- Joins the last two joints of a robot arm, whose axes are square to each other.
- Datum: the first axis is z. The second runs along y, at x = 88, z = 0.
- Each joint's drive is a round cartridge, 78 mm across, that enters 20 mm deep: the first from z = -13 upward, the second from y = -51 toward +y. The second one's motor, 72 mm across, goes on through its ring and past the first. The links beyond those planes turn past with 0.4 mm to spare on each side.
- Each cartridge has three radial M4 threads, 120° apart and 10.5 mm from its plane, and a 4 mm key pin, 1.5 proud, 6.5 mm from it. Looking into a ring from its plane, the pin lies 40° anticlockwise of one thread. That thread points 150° from x toward y in the first ring, and along +x in the second.
- The neighbouring barrels are 88 mm across.
- A cover is screwed on at z = 10, with M3 at (43, -24) and (45, -12).
- Torque: 12 N m, 35 when a brake slips. Load 3 kg beyond the second joint.
- 6 a year; visible, indoors.

The piece is two rings and a bridge. A block that holds them measures about 176 x 95 x 88 mm, and more than nine tenths of it would become chips. A sand casting in A356 comes close to the shape, and at six a year it needs no metal die. Only seats, faces, holes and one lip are machined, with 2 mm of stock. The outside is polished, as it stays in view.

Each ring is 88 mm outside like its neighbours and bored 78, so 5 mm of wall remains. That is enough to sink the M4 heads. Behind the 20 mm seat the first ring's cast bore narrows to 74 mm. In the second ring the 72 mm motor must pass this lip; a cast one would leave only 1 mm to spare all round, and a sand casting can stray by as much. So there the lip is bored to 75 mm in one setting with the seat, which leaves 1.5 mm round the motor and 1.5 mm of shoulder. That ring's core is 71 mm across, so that the lip too has its 2 mm of stock; the seat there has 3.5 mm. When a brake slips, each M4 screw carries 35 / (0.039 x 3) = 300 N, which is light. A slot 4.1 mm wide in each seat takes the key pin, so a cartridge goes in at one angle only.

The bridge is as high as the first ring, 22.6 mm, and carries the two M3 threads for the cover.

The part in CadQuery (millimetres):

```python
"""Wrist bracket. Link 6: two rings, square to each other."""

import cadquery as cq

SUNK_HEAD = 2.24
WRIST_OFFSET = 88
WRIST_R, SEAM = 44, 0.4  # each link ends SEAM short of its joint's plane
STOCK = 2
A6_SEAM, A7_SEAM = 13, 51
WRIST_SCREWS = (60, 180, 300)
SCREW_SUNK = 0.6
KEY_SLOT = (4.1, 2.8, 1.6)
KEY_ANGLE = 140
RING_WIDTH = 23
LIP_BORE = 75  # behind the second ring's seat, where a motor 72 across passes
COVER_SCREWS = ((43, -24), (45, -12))

SEAT = 78  # bore of the two links
SEAT_DEPTH = 20
SCREW_AT = 10.5  # radial screws, from the seam
KEY_AT = 6.5
SCREW, SCREW_CLEAR = 4, 4.5
COVER_TAP, COVER_PITCH, COVER_THREAD = 3, 0.5, 8

A6_RING_END = cq.Location((0, 0, -A6_SEAM), (0, 0, 1), -30)
A7_RING_END = cq.Location(cq.Plane((WRIST_OFFSET, -A7_SEAM, 0), (-1, 0, 0), (0, 1, 0)))


def placed(part, end):
    return cq.Workplane(obj=part.val().moved(end))


def key_room():
    width, depth, corner = KEY_SLOT
    r = SEAT / 2
    return (
        cq.Workplane("XY")
        .center(r + (depth - 3) / 2, 0)
        .rect(depth + 3, width)
        .extrude(KEY_AT + 2.5)
        .edges("|Z")
        .fillet(corner)
        .rotate((0, 0, 0), (0, 0, 1), KEY_ANGLE)
    )


def seat_screw(angle):
    """Clearance for a radial screw with a countersunk head."""
    r, sink_r = SCREW_CLEAR / 2, SUNK_HEAD * SCREW / 2 + SCREW_SUNK
    inner = SEAT / 2 - 0.5
    return (
        cq.Workplane("XY", origin=(0, 0, SCREW_AT))
        .polyline([
            (WRIST_R + 0.5, 0),
            (WRIST_R + 0.5, sink_r + 0.5),
            (WRIST_R - sink_r + r, r),
            (inner, r),
            (inner, 0),
        ])
        .close()
        .revolve(360, (0, 0), (1, 0))
        .rotate((0, 0, 0), (0, 0, 1), angle)
    )


def seat_room(lip_r):
    """The bore of a ring with its lip, key slot and screw holes; z = 0 is the seam."""
    r = SEAT / 2
    room = (
        cq.Workplane("XZ")
        .polyline([
            (0, SEAM - 1),
            (r + 1.5, SEAM - 1),
            (r, SEAM + 0.5),
            (r, SEAT_DEPTH),
            (lip_r, SEAT_DEPTH),
            (lip_r, RING_WIDTH + 1),
            (0, RING_WIDTH + 1),
        ])
        .close()
        .revolve(360, (0, 0), (0, 1))
        .union(key_room())
    )
    for angle in WRIST_SCREWS:
        room = room.union(seat_screw(angle))
    return room


low, top = -A6_SEAM + SEAM, RING_WIDTH - A6_SEAM

ring = cq.Workplane("XY", origin=(0, 0, SEAM)).circle(WRIST_R).extrude(RING_WIDTH - SEAM)

bridge = (
    cq.Workplane("XY", origin=(0, 0, low))
    .polyline([
        (0, 0),
        (16, -38),
        (34, -34),
        (44, -A7_SEAM + SEAM),
        (50, -A7_SEAM + SEAM),
        (50, 6),
    ])
    .close()
    .extrude(top - low)
    .edges("|Z")
    .edges(cq.selectors.NearestToPointSelector((34, -34, (low + top) / 2)))
    .fillet(6)
)

link = (
    placed(ring, A6_RING_END)
    .union(bridge)
    .union(placed(ring, A7_RING_END))
    .cut(placed(seat_room(SEAT / 2 - STOCK), A6_RING_END))
    .cut(placed(seat_room(LIP_BORE / 2), A7_RING_END))  # in one setting with the seat
)

# tapped holes for the cover
tap_r, drill_r = COVER_TAP / 2, (COVER_TAP - COVER_PITCH) / 2
drill_depth = COVER_THREAD + 2 * COVER_PITCH
cover_hole = (
    cq.Workplane("XZ")
    .polyline([
        (0, 0.5),
        (tap_r, 0.5),
        (tap_r, -COVER_THREAD),
        (drill_r, -COVER_THREAD),
        (drill_r, -drill_depth),
        (0, -drill_depth - 0.6 * drill_r),
    ])
    .close()
    .revolve(360, (0, 0), (0, 1))
)
for x, y in COVER_SCREWS:
    link = link.cut(cover_hole.translate((x, y, top)))

result = link
```
